We need the small pulley of a gear hobbing machine's main drive. An 11 kW motor at 970 rpm has to turn a pulley of 400 mm pitch diameter at 388 rpm, through a banded belt with four SPB ribs at 19 mm pitch.

Measure from the shoulder on the motor's shaft. The shaft is 42 mm across and 110 mm long, with a key 12 × 8 × 56 mm whose middle is at 69, and an M16 thread in its end. The shoulder is only 45 mm across. The belt's middle also runs at 69.

A guard's wall stands between 2 and 12 mm. Whatever passes it must fit a slot 70 mm high and 130 mm wide, along which the motor moves 27 mm either way.

Torque is 108 N m, and 194 N m at starting. The pulley must not creep along the shaft. It runs dry under a hood. Yearly need: 20.

The speeds fix the pitch diameter: 400 × 388 / 970 = 160 mm. I turn the pulley from GJL-300 bar, broach the keyway and balance it. At this size bar is simpler than a casting.

The rim is 82 mm wide with four SPB grooves and lies 28 to 110 mm from the shoulder, in line with the belt. A hub 60 mm across carries on to the shoulder. It passes the guard's slot with 5 mm above and below, while the rim stays 16 mm clear of the wall.

The grooves' sides stand at 34° to each other, as SPB pulleys up to 190 mm pitch diameter need. At 38°, which suits the 400 mm pulley, the bent belt would bear on its lower edges alone, slip and wear. The grooves are 16.1 mm wide at the rim and 14 mm at the pitch diameter.

The hub is 112 mm long, 2 mm more than the shaft. A washer and bolt on the shaft's end therefore press on the hub and clamp it against the shoulder. The bore's chamfer there is only 0.5 mm, because 1 mm would halve the narrow ring that bears on the shoulder.

The key lies wholly under the rim, where the metal is thickest. At starting it presses with 194,000 / 21 / (3 × 44) = 70 MPa.

The model, in OpenSCAD:

```openscad
// Motor pulley. z = 0 is the rim's face toward the motor, and z points away from the motor; the shaft's shoulder is at z = -28.

$fn = 180;
eps = 0.01;

KEY = [12, 3.3];  // DIN 6885, width and depth in the hub for a 42 mm shaft
CORNER_R = 0.5;  // in keyways
PULLEY_D = 160;
PULLEY_W = 82;
BELT_RIBS = 4;
BELT_PITCH = 19;
MOTOR_SHAFT_L = 110;
PULLEY_HUB_D = 60;
PULLEY_HUB = [PULLEY_W - MOTOR_SHAFT_L, PULLEY_W + 2];  // the end bolt clamps the hub against the shoulder on the motor's shaft

hole = 42;
leads = [0.5, 1];
groove_depth = 17.5;
blend_r = 1;

rim = PULLEY_D / 2 + 3.5;

function arc(centre, r, from, to, steps = 16) =
    [for (i = [0 : steps])
        let (a = from + (to - from) * i / steps)
        centre + r * [cos(a), sin(a)]];

// The corners of the SPB grooves from one side of a pulley to the other, down to depth under the rim.
function vee_section(depth) =
    let (slope = tan(17), mouth = 7 + 3.5 * slope)  // 34 degrees between the sides, for SPB up to 190 mm pitch diameter
    [for (k = [0 : BELT_RIBS - 1])
        let (middle = PULLEY_W / 2 + (k - (BELT_RIBS - 1) / 2) * BELT_PITCH)
        for (p = [[rim, -mouth],
                  [rim - depth, depth * slope - mouth],
                  [rim - depth, mouth - depth * slope],
                  [rim, mouth]])
            [p[0], middle + p[1]]];

module wheel_profile() {
    polygon(concat(
        [[0, 0], [rim, 0]],
        vee_section(groove_depth),
        [[rim, PULLEY_W], [0, PULLEY_W]]
    ));
}

// A hub over span, blended into the two faces of its wheel.
module hub_profile(d, span, faces) {
    r = d / 2;
    polygon(concat(
        [[0, span[0]], [r, span[0]]],
        arc([r + blend_r, faces[0] - blend_r], blend_r, 180, 90),
        [[r + 1.1, faces[0]], [r + 1.1, faces[1]]],
        arc([r + blend_r, faces[1] + blend_r], blend_r, 270, 180),
        [[r, span[1]], [0, span[1]]]
    ));
}

// A bore about the z axis, with a lead-in at either end.
module fit_bore(d, span, leads) {
    r = d / 2;
    rotate_extrude()
        polygon([
            [0, span[0] - eps],
            [r + leads[0] + eps, span[0] - eps],
            [r, span[0] + leads[0]],
            [r, span[1] - leads[1]],
            [r + leads[1] + eps, span[1] + eps],
            [0, span[1] + eps]
        ]);
}

module keyed_bore(d, span, key, leads) {
    fit_bore(d, span, leads);
    translate([0, 0, span[0] - eps])
        linear_extrude(span[1] - span[0] + 2 * eps)
            offset(r = CORNER_R) offset(delta = -CORNER_R)
                translate([0, -key[0] / 2])
                    square([d / 2 + key[1], key[0]]);
}

difference() {
    rotate_extrude()
        union() {
            wheel_profile();
            hub_profile(PULLEY_HUB_D, PULLEY_HUB, [0, PULLEY_W]);
        }
    keyed_bore(hole, PULLEY_HUB, KEY, leads);
}
```
